Each beam of a turntable has one of these shafts upright at its tip, under a platter, and the same one hanging at its root, over a friction wheel, joined by a level chain. Each runs in two 25 × 47 × 12 bearings, 73 mm over both, with a 49 mm spacer between their inner rings; the inner end faces of the two bearing sets look at each other 80 mm apart in height, and between them each shaft carries a 15 mm long sprocket, bored 20 mm, with a 6 × 6 × 14 key and its chain 12.35 mm from the hub's bearing side. Beyond the bearings follows a 60 mm long hub, bored 25.04 mm, with an 8 × 7 × 40 key; the worst loads are 22 N m and, 81 mm past the bearings, 661 N sideways, as a driving tyre presses on the 120 mm friction wheel with 550 N and pulls along its rim with 367 N; an earthing brush presses on the sprocket's end of the shaft at the tip, and 320 are needed a year.

Sideways load rules: 661 N × 81 mm = 54 N m at the outer bearing, or 35 MPa in a 25 mm shaft. C45 carries that easily, and is turned from bar with ground seats.

For one shaft to serve both ends, the chain must lie halfway between the bearing sets, 40 mm from each. The sprocket uses 12.35 mm of that, so the collar between bearing and sprocket is 27.65 mm long. At 30 mm across it bears on the bearing's inner ring only.

The 25 mm part is 132 mm long, 1 mm less than bearings and hub together. So an M8 screw in its end, with a washer, clamps hub, spacer and both inner rings against the collar instead of bottoming on the shaft.

The sprocket's seat is a little under 20 mm, to slide, and its key seat runs out at the end. That end has no thread or centre hole, since the brush runs on it; the shaft is held there in a collet.

The model, in FreeCAD:

```python
"""Spindle."""

import math
import FreeCAD as App
import Part
from FreeCAD import Vector

PITCH = {3: 0.5, 4: 0.7, 5: 0.8, 6: 1, 8: 1.25, 10: 1.5, 12: 1.75, 20: 2.5}  # ISO 261 coarse
KEYS = {5: (5, 3, 2.3), 6: (6, 3.5, 2.8), 8: (7, 4, 3.3), 14: (9, 5.5, 3.8)}  # DIN 6885 width: height, depth in shaft, depth in hub
LEAD = 0.5  # lead-in chamfer
SEAT = 0.01
SLIDE = 0.02  # taken off a shaft where a keyed hub slides on (f6)
HOUSING_H = 70
HOUSING_PILOT_H = 3
SPINDLE_D, SPINDLE_COLLAR, SPINDLE_GRIP, SPINDLE_KEY = 25, 27.65, 60, 40
SHAFT_D = 20
SHAFT_KEY = 14
HUB_SEAT = SHAFT_D - SLIDE
SPROCKET_L = 15


def half_section(points):
    """The half section of a round piece as (diameter, z); a third number chamfers that corner."""
    path = [Vector(p[0] / 2, 0, p[1]) for p in points]
    cut = []
    for k, (here, p) in enumerate(zip(path, points)):
        cut += [here + (path[j % len(path)] - here).normalize() * p[2] for j in (k - 1, k + 1)] if len(p) > 2 else [here]
    return Part.Face(Part.makePolygon(cut + cut[:1]))


def turned(points):
    """A round piece about the z axis from its half section."""
    return half_section(points).revolve(Vector(0, 0, 0), Vector(0, 0, 1), 360)


def tapped(z, d, depth):
    """A blind thread down from height z; the tap drill goes three pitches further and ends in the drill's point."""
    drill = round(d - PITCH[d] + 0.01, 1)
    end = z - depth - 3 * PITCH[d]
    point = drill / 2 / math.tan(math.radians(59))
    return turned([(0, end - point), (drill, end), (drill, z - depth), (d, z - depth), (d, z), (0, z)])


def key_seat(shaft, width, length, z):
    """A key seat with round ends on the +x side of a shaft."""
    x = shaft / 2 - KEYS[width][1]
    r = width / 2
    low, high = z - length / 2, z + length / 2
    a, b = Vector(x, -r, low + r), Vector(x, -r, high - r)
    c, d = Vector(x, r, high - r), Vector(x, r, low + r)
    slot = Part.Wire([
        Part.LineSegment(a, b).toShape(),
        Part.Arc(b, Vector(x, 0, high), c).toShape(),
        Part.LineSegment(c, d).toShape(),
        Part.Arc(d, Vector(x, 0, low), a).toShape(),
    ])
    return Part.Face(slot).extrude(Vector(shaft, 0, 0))


def end_seat(z, way):
    """The seat of a sprocket's square-ended key, which runs out of a shaft's end at z; way: toward the shaft's middle."""
    straight = (SPROCKET_L + SHAFT_KEY) / 2
    run_out = 6
    return key_seat(HUB_SEAT, 6, straight + run_out + 6, z + way * (straight - run_out) / 2)


SPINDLE_L = HOUSING_PILOT_H + HOUSING_H + SPINDLE_GRIP - 1
SPINDLE_KEY_Z = SPINDLE_L - SPINDLE_GRIP / 2

low = -SPINDLE_COLLAR - SPROCKET_L
piece = turned([(0, low), (HUB_SEAT, low, LEAD), (HUB_SEAT, -SPINDLE_COLLAR), (30, -SPINDLE_COLLAR, LEAD), (30, 0, LEAD), (SPINDLE_D + SEAT, 0), (SPINDLE_D + SEAT, SPINDLE_L, 1), (0, SPINDLE_L)])
piece = piece.cut(end_seat(low, 1))
piece = piece.cut(key_seat(SPINDLE_D + SEAT, 8, SPINDLE_KEY, SPINDLE_KEY_Z))
piece = piece.cut(tapped(SPINDLE_L, 8, 18))

result = piece.removeSplitter()
Part.show(result)
```
